A robot's front panel lifts off forward from the shell round it, leaving a 3 mm seam. This part closes the seam from behind, so that nobody can see or poke into the electronics. Heights are from the floor, and depths are forward from the tower's bulkhead.

- The seam runs up both flanks, 185 to 188 mm forward, and across the top, 947 to 950 mm high.
- Shell and panel share one inner surface: a front bow of 1,097 mm radius, corners of 67 mm, and flanks that close in 3° toward the front.
- The panel must still come off forward; the shell stays.
- The tower's floor is 409 mm high.
- Fixing blocks behind the panel reach up to 915 mm across the front.
- Indoor use, no load beyond a finger's push.
- Make 300 a year.

The seam has three sides, so the part is an upside-down U that follows the tower's inner surface. It is 2 mm ABS, which glues well to a plastic shell and bends when hot. The flat shape is laser-cut, then bent over a form to both corners and the shallow bow between them. That needs no mould.

Each leg is 23 mm wide, from 170 to 193 mm forward. It laps the shell by 15 mm, enough for a glue line, and the panel by 5 mm, enough to block the view. The panel only rests in front of it and stays free to come off.

The top band runs from 935 to 965 mm high. It laps the shell by 15 mm and the panel by 12 mm, and stays 20 mm above the fixing blocks. The legs stop at 410 mm, which leaves a slit of only 1 mm above the tower's floor. Legs that stopped 3 mm above it would leave a hole 3 mm square at the foot of each flank's seam, through which a wire could be poked.

The part in FreeCAD (millimetres):

```python
"""Panel land."""

import math
import FreeCAD as App
import Part
from FreeCAD import Vector

HALF = 300
FRONT = -284
WALL = 3
SKIN = 2
DRAFT = 3  # on the sides of the formed covers
FACE_R = 1100
CORNER_R = 70
PANEL_Y = -185
PANEL_LOW = 405
PANEL_HIGH = 950
LAND_LAP, LAND_SIDE = 15, 8  # behind the front panel's seam


def tan(degrees):
    return math.tan(math.radians(degrees))


def block(x, y, z):
    """A box between pairs of limits."""
    return Part.makeBox(x[1] - x[0], y[1] - y[0], z[1] - z[0], Vector(x[0], y[0], z[0]))


def bowed(half, front, back, face_r, corner_r, inset=0, draft=0):
    """The plan of a cover: a bowed face between two round corners."""
    t = tan(draft)
    r = corner_r - inset
    face_centre = Vector(0, front + face_r, 0)

    # the corner's centre lies r inside both the drafted side and the face
    a = half - inset - r / math.cos(math.radians(draft))
    qa = 1 + t**2
    qb = 2 * (a * t - face_centre.y)
    qc = a**2 + face_centre.y**2 - (face_r - corner_r)**2
    y = (-qb - math.sqrt(qb**2 - 4 * qa * qc)) / (2 * qa)
    centre = Vector(a + y * t, y, 0)

    to_side = Vector(1, -t, 0).normalize()
    to_face = (centre - face_centre).normalize()
    end = Vector(half - inset + back * t, back, 0)
    side = centre + to_side * r
    middle = centre + (to_side + to_face).normalize() * r
    face = centre + to_face * r
    nose = Vector(0, front + inset, 0)

    def opposite(v):
        return Vector(-v.x, v.y, v.z)

    edges = [
        Part.LineSegment(end, side).toShape(),
        Part.Arc(side, middle, face).toShape(),
        Part.Arc(face, nose, opposite(face)).toShape(),
        Part.Arc(opposite(face), opposite(middle), opposite(side)).toShape(),
        Part.LineSegment(opposite(side), opposite(end)).toShape(),
        Part.LineSegment(opposite(end), end).toShape(),
    ]
    return Part.Face(Part.Wire(edges))


TOWER_FLOOR_Z = PANEL_LOW + 2 * SKIN
LAND_LOW = TOWER_FLOOR_Z + 1  # just clear of the floor, so that no hole stays open at the seam's foot

height = Vector(0, 0, PANEL_HIGH + LAND_LAP - LAND_LOW)
outer = bowed(HALF, FRONT, PANEL_Y + LAND_LAP, FACE_R, CORNER_R, WALL, DRAFT).extrude(height)
inner = bowed(HALF, FRONT, 10, FACE_R, CORNER_R, WALL + SKIN, DRAFT).extrude(height)
land = outer.cut(inner).translated(Vector(0, 0, LAND_LOW))

result = land.cut(block((-HALF, HALF), (FRONT, PANEL_Y - LAND_SIDE), (0, PANEL_HIGH - LAND_LAP)))
Part.show(result)
```
